- Joins two swinging blades to a drone's rotor shaft; 800,000 a year.
- Datum (mm): the shaft's upper tip, on the rotor axis; z up.
- Shaft: knurled neck of 1.3 over the last 3.4 below the tip.
- Blades: roots 2.35 thick, round the hole 6.9 across, holes 3.2. They must swing freely, and spin pulls each outward with about 8 N at 7,000 rpm.
- Cap above the blades: two sockets, 1.9 wide and 0.9 deep, 11.4 apart. Its centre reaches 0.3 below its underside, and a 1.4 mm screw comes 3.1 further down.
- The user changes blades from above, with this part still on the shaft.
- The bearing housing below reaches z -3.6 near the shaft, z -2.5 on its ribs, which begin 2.7 from the axis, and z -2.0 at its rim.

Blade changes from above mean that the shaft joint and the blade joint must not share a fastener. The shaft's bore therefore opens from below and is closed at the top: 1.28 mm wide, 3.3 mm deep, and pressed home to its floor, which also sets the hub's height. The cap's screw has its own hole from above, with about 0.5 mm of plastic between the two.

The blades turn on two posts of 3.0 mm, 11.4 mm apart on a plate 1.5 mm thick. The posts are 2.45 mm tall, which gives the blade roots 0.1 mm of play. Even without the cap, 8 N at mid-height bends a post with only about 4 MPa. Pegs of 1.8 mm on top enter the cap and tie both posts together.

The posts are cored from below so that they don't sink. ABS is stiff enough to keep the posts upright, and injection moulding forms everything in one shot.

CAD program (CadQuery, mm):

```python
"""Hub. Its origin lies on the rotor axis, 16.7 below the shaft's upper tip; z is up."""

from math import radians, tan
import cadquery as cq

SIDES = (-1, 1)  # left, right
PILOT_D = 1.1
SHORT_SCREW = 4
SHAFT_Z = (2.6, 16.7)
NECK_D = 1.3
GRIP = 0.02  # interference of a seat on a knurl, drawn plain: its crests bite 0.1 to 0.2 more
HUB_Z, PLATE_Z, HUB_CAP_Z = 13.4, (17.2, 18.7), (21.15, 23.0)
PIVOT_Y = 5.7
HUB_W = 7.4
PIVOT_D = 3.0
BLADE_Z = (PLATE_Z[1] + HUB_CAP_Z[0]) / 2
HUB_SCREW_Z, PEG_D, PEG_H = 21.75, 1.8, 0.8  # one screw from above holds the cap, so that blades are changed with the hub on its shaft
HUB_POST_Z = HUB_SCREW_Z - 0.9
DRAFT = tan(radians(0.6))
PIVOTS = [(0, side * PIVOT_Y) for side in SIDES]


def posts(points, d, start, end):
    """Round posts or holes, d across, from start up to end."""
    return cq.Workplane("XY", origin=(0, 0, start)).pushPoints(points).circle(d / 2).extrude(end - start)


def turned(*profile):
    """A body turned about the rotor axis, from its (radius, z) points."""
    return cq.Workplane("XZ").polyline(profile).close().revolve(360, (0, 0, 0), (0, 1, 0))


def pilot(mouth, depth):
    """The hole for a thread-forming screw, with its lead-in."""
    r, lead_r = PILOT_D / 2 + 0.025, PILOT_D / 2 + 0.25
    lead = (lead_r - r) / (1 - DRAFT)
    return turned(
        (0, mouth),
        (lead_r, mouth),
        (lead_r - lead, mouth - lead),
        (r - depth * DRAFT, mouth - depth),
        (0, mouth - depth),
    )


def make_hub():
    hub = (
        cq.Workplane("XY", origin=(0, 0, PLATE_Z[0]))
        .slot2D(2 * PIVOT_Y + HUB_W, HUB_W, 90)
        .extrude(PLATE_Z[1] - PLATE_Z[0])
        .faces("<Z")
        .edges()
        .chamfer(0.2)
    )
    boss_r = 4.4 / 2
    boss = turned(
        (0, HUB_Z),
        (boss_r - (PLATE_Z[0] - HUB_Z) * DRAFT, HUB_Z),
        (boss_r, PLATE_Z[0]),
        (0, PLATE_Z[0]),
    )
    hub = hub.union(boss).union(posts([(0, 0)], 3.4, PLATE_Z[1], HUB_POST_Z))

    # the shaft is pressed to the floor of its bore
    bore_r, mouth_r = (NECK_D - GRIP) / 2, (NECK_D + 0.5) / 2
    bore = turned(
        (0, HUB_Z),
        (mouth_r, HUB_Z),
        (bore_r, HUB_Z + mouth_r - bore_r),
        (bore_r, SHAFT_Z[1]),
        (0, SHAFT_Z[1]),
    )
    hub = hub.cut(bore).cut(pilot(HUB_POST_Z, HUB_POST_Z - HUB_SCREW_Z + SHORT_SCREW + 0.5))

    # a blade's post, cored from its boss, with a peg for the cap
    pegs = posts(PIVOTS, PEG_D, HUB_CAP_Z[0], HUB_CAP_Z[0] + PEG_H).faces(">Z").edges().chamfer(0.3)
    return (
        hub.union(posts(PIVOTS, 4.7, PLATE_Z[0] - 1.15, PLATE_Z[0]))
        .union(posts(PIVOTS, PIVOT_D, PLATE_Z[1], HUB_CAP_Z[0]))
        .union(pegs)
        .cut(posts(PIVOTS, 2.7, HUB_Z, PLATE_Z[0]))
        .cut(posts(PIVOTS, 1.1, PLATE_Z[0], BLADE_Z))
    )


result = make_hub()
```
